Two hydraulic cylinders raise a manipulator's forearm. The foot of each is held in a fork on a cross beam of the boom, and this part is one side of such a fork.

Take the pin's axis as datum, with the arm pointing forward:

- The beam is 80 × 50 mm steel tube. Its front face is 35 mm behind the pin. The flat part of that face runs from 25 mm above the pin to 45 mm below it.
- The pin is 20 mm, and must be locked against turning by a plate with an M6 screw 24 mm from the axis.
- The cylinder's foot is 49 mm wide, and the fork is 50 mm wide inside.
- Each cylinder pushes with 11.3 kN and pulls with 6.9, between 12° and 25° below the beam's forward direction.

Four are needed, for one machine.

Each lug carries half a cylinder's force: 5.6 kN pushing, 3.4 kN pulling. With 6 mm of S355 the pin presses on its hole with 5,600 / (20 × 6) = 47 MPa. Around the hole the lug has a radius of 22 mm, so 12 mm of metal is left on each side. In a pull that is 3,400 / (2 × 12 × 6) = 24 MPa.

From this round end the edges spread to the full 70 mm of flat on the beam. The cylinder pushes at an angle, and the long weld takes the bending that results. It stops short of the tube's rounded corners, where a joint would gape.

The blank is cut by laser. An M6 thread for the locking plate lies behind and below the pin, in every lug, so that all four are alike. Welding pulls a fork out of line, so the pin holes are reamed together afterwards.

The part in CadQuery (millimetres):

```python
"""Elbow foot lug."""

import math
import cadquery as cq

TUBE_CORNER = 5
EYE_PIN = 20
LUG_T = 6
TUBE_W = 50
KEEPER_REACH = 18
KEEPER_BITE = 4
KEEPERS = dict(elbow_foot=215)  # where each keeper's screw lies, seen from its pin
BEAM_H = 80
MID_BEAM = 325
ELBOW_FOOT = (385, 10)


def polar(radius, angle, centre=(0, 0)):
    return centre[0] + radius * math.cos(math.radians(angle)), centre[1] + radius * math.sin(math.radians(angle))


def heading(a, b):
    return math.degrees(math.atan2(b[1] - a[1], b[0] - a[0]))


def tangents(circles):
    """The normal of each straight of a band that runs anticlockwise round circles (x, y, radius; negative: from outside)."""
    return [heading(a, b) - 90 + math.degrees(math.asin((a[2] - b[2]) / math.dist(a[:2], b[:2]))) for a, b in zip(circles, circles[1:] + circles[:1])]


def keeper_screw(diameter):
    return diameter / 2 - KEEPER_BITE + KEEPER_REACH


def ear(reach, half, radius, pin, keeper):
    """A lug that stands on a cross beam."""
    top, bottom = (-reach, half[0]), (-reach, -half[1])
    _, come, go = tangents([(*top, 0), (*bottom, 0), (0, 0, radius)])
    return (
        cq.Workplane("XY")
        .moveTo(*top)
        .lineTo(*bottom)
        .lineTo(*polar(radius, come))
        .threePointArc(polar(radius, (come + go) / 2), polar(radius, go))
        .close()
        .extrude(LUG_T)
        # the pin's hole, with the thread for its keeper beside it
        .faces(">Z")
        .workplane(origin=(0, 0, 0))
        .hole(pin)
        .pushPoints([polar(keeper_screw(pin), KEEPERS[keeper])])
        .hole(6)
    )


flat = BEAM_H / 2 - TUBE_CORNER

result = ear(ELBOW_FOOT[0] - MID_BEAM - TUBE_W / 2, (flat - ELBOW_FOOT[1], flat + ELBOW_FOOT[1]), 22, EYE_PIN, "elbow_foot")
```
